Background: a small toy robot glides on four driven wheels, two on each axle, one either side of a gearcase. 800,000 are needed a year.

Datum: the axle's middle, along its axis.

- The axle's end is stepped to 1.6 mm and knurled to 1.84 mm over its last 3.6 mm. It ends at 13.1 mm.
- The wheel must stay on and turn with it for the life of the toy, at up to 46 mN m.
- The gearcase wall is at 8.2 mm. A pin boss on it, 11.25 mm from the axis, reaches 8.9 mm.
- The boot's wall starts at 14.0 mm.
- A soft tyre goes on the rim: bore 18.5 mm, width 3.4, outside 24. It has a groove in the middle of its bore, 1.2 wide and 0.8 deep.
- Load: 23 N when a child leans on the robot.

The knurl does the driving, so the wheel needs only a round bore: 1.58 mm, into which the 1.84 mm knurl cuts as it is pressed on. ABS is firm enough to hold it, and the hub leaves about 1.4 mm of wall round the bore. A 0.3 mm chamfer starts the axle.

The wheel is 3.9 mm wide and ends flush with the axle, 0.9 mm from the boot. On the gearcase side only the hub reaches 9.2 mm. Web and rim stand back to 9.7 and pass the pin boss with 0.8 mm to spare.

The rim is 19 mm across, half a millimetre over the tyre's bore, so the tyre sits stretched. A bead 1.2 mm wide and 0.8 high fills its groove and keeps it from walking off sideways. The web is 1.3 mm thick and the rim 1.4 beside the bead. One side is hollow, so a plain core forms it.

The model, in FreeCAD:

```python
"""Wheel. Z = 0 is the hub's face toward the gearcase, 9.2 mm from the axle's middle; Z points outward, to the axle's end."""

import FreeCAD as App
import Part
from FreeCAD import Vector

PRESS = 0.03  # a bore under its shaft; the shaft's knurl stands 0.12 a side above that and is not drawn
RIM_R = 9.5
WHEEL_W = 3.9
WHEEL_HUB = 0.5
TREAD_AT, BEAD_W, BEAD_H = (WHEEL_HUB + WHEEL_W) / 2, 1.2, 0.8  # a bead round the rim keeps the tyre from walking off
AXLE_SEAT_D = 1.6
SHAFT_D = 2


def bead(radius):
    """Corners (radius, height) of the bead on a rim, or of its groove in a tyre."""
    return [(radius + out, TREAD_AT + s * BEAD_W / 2) for out, s in ((0, -1), (BEAD_H, -1), (BEAD_H, 1), (0, 1))]


bore, web = AXLE_SEAT_D * (1 - PRESS / SHAFT_D) / 2, WHEEL_HUB + 1.3
profile = [(bore + 0.3, 0), (2.2, 0), (2.3, WHEEL_HUB), (RIM_R, WHEEL_HUB), *bead(RIM_R), (RIM_R, WHEEL_W - 0.3), (RIM_R - 0.3, WHEEL_W), (RIM_R - 1.3, WHEEL_W),
           (RIM_R - 1.4, web), (2.3, web), (2.2, WHEEL_W), (bore, WHEEL_W), (bore, 0.3)]
points = [Vector(r, 0, z) for r, z in profile]
wheel = Part.Face(Part.makePolygon(points + points[:1])).revolve(Vector(0, 0, 0), Vector(0, 0, 1), 360)

result = wheel
Part.show(result)
```
